This is one of the four boards of a children's picnic table, the one that also holds the two diagonal braces. We need 2,000 a year.

Measure from the middle of its underside. Neighbouring boards lie at a pitch of 123 mm and need gaps for swelling. Two cross battens, 35 mm thick, run underneath at 386.5 mm each way along the length. Their screws come up 20 mm either side of the board's middle. The braces are 48 mm wide, centred 32.5 mm to one side. Their screws come up 65 mm each way along the length, 22.5 and 42.5 mm off the middle. All screws are 4.5 mm and enter 30 mm.

Three children sit along the table, at 350 mm each at least, and no piece may exceed 1,400 mm. An adult of 900 N may sit anywhere on it. It stays outdoors all year, and no screw may show on top.

Thickness comes from the screws. They enter 30 mm, and a 42 mm board leaves 12 mm of wood above their tips. The board is planed pine, 115 mm wide, which leaves 8 mm gaps at the given pitch. At 1,200 long it gives each child 400 mm.

The worst seat for an adult is the very end, 213 mm beyond a batten's middle. There 900 N gives this board alone about 6.5 MPa, well inside pine's strength.

A groove 16 wide and 12 deep runs along the middle of the underside to limit cupping. It must miss the screws and the braces. The nearest pilot is 20 mm from the middle, and the brace's edge is at 8.5 mm, just beside the groove.

The board is sawn to length, then grooved and drilled on the router with eight 3 mm pilots, 30 deep. The brace pilots also locate the braces. The long edges have a 4 mm radius for hands and forearms.

The part in CadQuery (millimetres):

```python
"""Braced top board. The top board that the braces land on; four of its pilots locate them."""

import cadquery as cq

LENGTH = 1200
BOARD_W, BOARD_T, BOARD_R, BOARD_GAP = 115, 42, 4, 8
BOARD_PITCH = BOARD_W + BOARD_GAP
GROOVE_W, GROOVE_DEPTH = 16, 12
TOP_BOARD_X = [(i - 1.5) * BOARD_PITCH for i in range(4)]
FRAME_T = 35
FRAME_Y = 404  # the outer face of the cross battens
INBOARD_Y = FRAME_Y - FRAME_T / 2
BRACE_X = -29
BRACE_RISE = 340
SCREW_L, SCREW_GRIP = 60, 30  # the grip runs from the top of the head to the joint
PILOT_D, PILOT_DEPTH = 3, SCREW_L - SCREW_GRIP
TOP_SCREWS = [-20, 20]  # from the middle of a board
BRACE_SCREW_AT, BRACE_SCREWS = 36, [-10, 10]  # from the tip along the mitre, and from the centre line
SIDES = (-1, 1)
TOP_PILOTS = [(x, s * INBOARD_Y) for s in SIDES for x in TOP_SCREWS]
BRACE_PILOTS = [(BRACE_X + x - TOP_BOARD_X[1], s * (FRAME_Y - FRAME_T - BRACE_RISE + BRACE_SCREW_AT)) for s in SIDES for x in BRACE_SCREWS]
pilots = TOP_PILOTS + BRACE_PILOTS

board = (
    cq.Workplane("XY")
    .box(BOARD_W, LENGTH, BOARD_T, centered=(True, True, False))
    .edges("|Y")
    .fillet(BOARD_R)
)
groove = cq.Workplane("XZ").slot2D(2 * GROOVE_DEPTH, GROOVE_W, 90).extrude(LENGTH / 2, both=True)
pilot_holes = cq.Workplane("XY").pushPoints(pilots).circle(PILOT_D / 2).extrude(PILOT_DEPTH)

result = board.cut(groove).cut(pilot_holes)
```
